- Carries the output angle of a robot joint to a sensor at its far end, through the hollow gear shafts.
- Datum: front face of the output flange; mm to the rear.
- Flange bore, aluminium: Ø1.6 to 2.0, then Ø2 to 6.9. The rod must never turn in it, or the joint loses its zero.
- Gear shafts with Ø2.5 bores turn round the rod from 7.5 to 45.5, at up to 2,160 rpm; they are slid over it after it is fitted.
- Sensor magnet: a ring 3 x 1 x 1 with a Ø1 hole, rear face at 47. The sensor is 0.7 behind it.
- Strong motor magnets all round; some grease. No load but its own drag.
- 1,500 a year.

A rod near a magnetic sensor should not lead flux, so it is austenitic stainless steel. Grade 303 turns cleanly at this size. A tip is turned on each end of a piece of wire, and the shank is then ground centreless, which gives one true diameter over its whole length.

The shank is Ø2.015 h6. In the flange's Ø2 H6 bore it is a press 0.003 to 0.015 tight over 4.6 mm, and that grip alone keeps the zero. The shank starts with a taper 0.3 long, up from Ø1.9, because a square front edge could shave the softer bore on its way in. In the turning shafts it has 0.24 mm of air all round.

A front tip of Ø1.5, 2 long, enters the smaller hole, and the step behind it stops the rod at a fixed depth. That sets the magnet's distance from the sensor without adjustment. At 46 the rod steps down to Ø0.96 for the magnet, which is glued on last, because at Ø3 it would not pass the shafts. The overall length is 47.

The part in build123d (millimetres):

```python
"""Sensing rod, from the flange's front face at z = 0 toward the rear, +Z.

A size named ..._Z is a station counted from a face 1.5 behind that one.
"""

from build123d import *

FLANGE_Z = -1.5
SLIP = 0.04  # on the diameter of a pilot that goes in by hand
OUTPUT_FACE, INPUT_FACE = 9, 4
WASHER_T = 0.2
END_PLAY = 0.05  # at each side of a planet
RUNNING_GAP = 0.3
MAIN_W = 6
MAIN_Z = 2.5
SNAP_GROOVE_W = 0.9
SNAP_LAND = 0.6
MAIN_END_Z = MAIN_Z + MAIN_W
CARRIER_Z = MAIN_END_Z + SNAP_GROOVE_W + SNAP_LAND
OUTPUT_PLANET_Z = CARRIER_Z + WASHER_T + END_PLAY
BACK_PLATE_Z = OUTPUT_PLANET_Z + OUTPUT_FACE + END_PLAY + WASHER_T
PLATE_T = 2.5
FIRST_CARRIER_Z = BACK_PLATE_Z + PLATE_T + RUNNING_GAP
PIN_COLLAR_T = 0.5
INPUT_PLANET_Z = FIRST_CARRIER_Z + PLATE_T + PIN_COLLAR_T
RING_END_Z = INPUT_PLANET_Z + INPUT_FACE + 0.2
PARTITION_Z = RING_END_Z + 0.2
FLOOR_Z = PARTITION_Z + 1.5
STACK = 9
END_TURN = 1.6
STATOR_Z = FLOOR_Z + 0.5 + END_TURN
HUB_WEB_Z = STATOR_Z + STACK + END_TURN + 0.4
HUB_END_Z = HUB_WEB_Z + 1.2
ROD_MAGNET_BORE = 1
ROD_MAGNET_T = 1
ROD_D, ROD_TIP_D, ROD_TIP_LENGTH, ROD_CHAMFER = 2, 1.5, 2, 0.25
ROD_PRESS = 0.015  # h6 in an H6 seat: its grip alone keeps the output's zero
ROD_LEAD_D, ROD_LEAD_LENGTH = 1.9, 0.3  # a taper, so that the shank doesn't shave the softer seat on its way in


def half_section(points):
    """(diameter, z) corners as a face to revolve."""
    with BuildSketch(Plane.XZ) as section:
        Polygon(*[(d / 2, z) for d, z in points], align=None)
    return section.sketch


ROD_LENGTH, ROD_SHANK_D, ROD_END_D = HUB_END_Z - FLANGE_Z, ROD_D + ROD_PRESS, ROD_MAGNET_BORE - SLIP
ROD_SEAT_AT = ROD_LENGTH - ROD_MAGNET_T
ROD_PROFILE = [
    (ROD_TIP_D, 0), (ROD_TIP_D, ROD_TIP_LENGTH), (ROD_LEAD_D, ROD_TIP_LENGTH), (ROD_SHANK_D, ROD_TIP_LENGTH + ROD_LEAD_LENGTH), (ROD_SHANK_D, ROD_SEAT_AT - ROD_CHAMFER), (ROD_SHANK_D - 2 * ROD_CHAMFER, ROD_SEAT_AT),
    (ROD_END_D, ROD_SEAT_AT), (ROD_END_D, ROD_LENGTH - ROD_CHAMFER), (ROD_END_D - 2 * ROD_CHAMFER, ROD_LENGTH)]

with BuildPart() as rod:
    revolve(half_section([(0, 0), *ROD_PROFILE, (0, ROD_LENGTH)]), Axis.Z)

result = rod.part
```
